Between a lock screw and the blackened brass lens holder it clamps, something must pass on the push without letting the turning screw score the holder. Distances are from the optical axis: the holder's round surface is at 12.7 mm, and an M3 tapped hole, 2.46 mm across its thread crests, runs from 12.75 mm out to a counterbore floor at 18.3 mm; the M3 screw is 5 mm long under a head that must not reach that floor. The part is dropped in from outside before the screw, carries 720 to 985 N at normal tightening, and is needed 2,000 times a year.

The push has to arrive without rotation, so a loose plug takes the screw's rubbing on its outer face. Brass C360 matches the holder and is no harder than it. The plug is chamfered and parted from rod.

At 2.4 mm diameter it slips past the thread's crests. Its length comes from the screw: with nothing between, the head would meet the floor 0.6 mm before the tip reached the holder. A 2 mm plug leaves the head 1.4 mm clear and still keeps about 3.3 mm of thread engaged, past the screw's chamfer.

Both ends have the same 0.15 mm chamfer, so it goes in either way round. That leaves a 2.1 mm flat, on which 985 N is a mean 285 MPa. This is close to the brass's yield, and the flat meets the round holder on a narrower strip still, so expect marks there; a hard pull on the key will flatten the plug or dent the holder.

CAD program (OpenSCAD, mm):

```openscad
// Lock pad. z = 0 is its end on the holder, 12.7 mm from the optical axis; z points outward, to the screw.

$fn = 96;

BREAK = 0.15;
PAD_D = 2.4;  // passes the M3 thread's crests, and is put in with grease
PAD_L = 2;

module pad() {
    rotate_extrude()
        polygon([
            [0, 0],
            [PAD_D / 2 - BREAK, 0],
            [PAD_D / 2, BREAK],
            [PAD_D / 2, PAD_L - BREAK],
            [PAD_D / 2 - BREAK, PAD_L],
            [0, PAD_L]
        ]);
}

pad();
```
